Something has to stop the drive sprocket of our tracked carrier from sliding off its shaft. In a turn the track can push it outward with 1 kN.

The sprocket's hub has a 30 mm bore, and its end face is 48 mm across. The keyway in the bore reaches 18.3 mm from the axis; the 8 mm wide key must not creep out either. The shaft ends 1 mm inside the hub's face and has an M10 thread in its end. An M10 button-head screw, with a head 17.5 mm across, goes in from outside.

The place is open to mud, stones and washing. Depot staff take the part off whenever they change a sprocket. We build 200 of these joints a year.

A thick turned disc under the screw does both jobs. At 37 mm diameter its flat face, inside the chamfer, reaches 17.5 mm from the axis. That is 2.5 mm past the bore's edge, so it blocks the key, and the disc stays well within the 48 mm hub face. The shaft ends 1 mm short, so the disc clamps the hub and not the shaft.

Thickness is 6 mm. The hub bears at the bore's edge and the screw's head near the middle, about 8 mm apart. Tightened to 10 N m, the screw clamps with about 5 kN. With the 1 kN push, 6 kN x 8 mm / π = 15 N m bends the disc across its 26.5 mm of metal: about 96 MPa. A 2.5 mm washer would see over 500 MPa and dish.

The disc holds only as long as its screw does, and nothing in the disc locks the screw. 10 N m is about a fifth of what an M10 screw of class 8.8 usually gets, and each reversal of the drive rocks the hub on its key, so a dry screw can work loose and let the sprocket off. The screw therefore goes in with medium-strength threadlocker on a clean, grease-free thread, fresh at every sprocket change; it still undoes with a hand key. The carrier stands until the threadlocker has set, for the time its maker gives.

The hole is 10.5 mm for the M10 screw. Outside edges have 1 mm chamfers on both faces, so it fits either way round. It is turned and parted off free-cutting bar, faced on its back and zinc plated.

CAD program (CadQuery, mm):

```python
"""End washer. Its M10 screw goes in with medium-strength threadlocker, fresh at every sprocket change."""

import cadquery as cq

END_WASHER_T = 6

result = (
    cq.Workplane("XY")
    .circle(37 / 2)
    .extrude(END_WASHER_T)
    .edges("%CIRCLE")
    .chamfer(1)
    .faces(">Z")
    .workplane()
    .hole(10.5)
    .edges("%CIRCLE")
    .edges(cq.selectors.RadiusNthSelector(0))
    .chamfer(0.5)
)
```
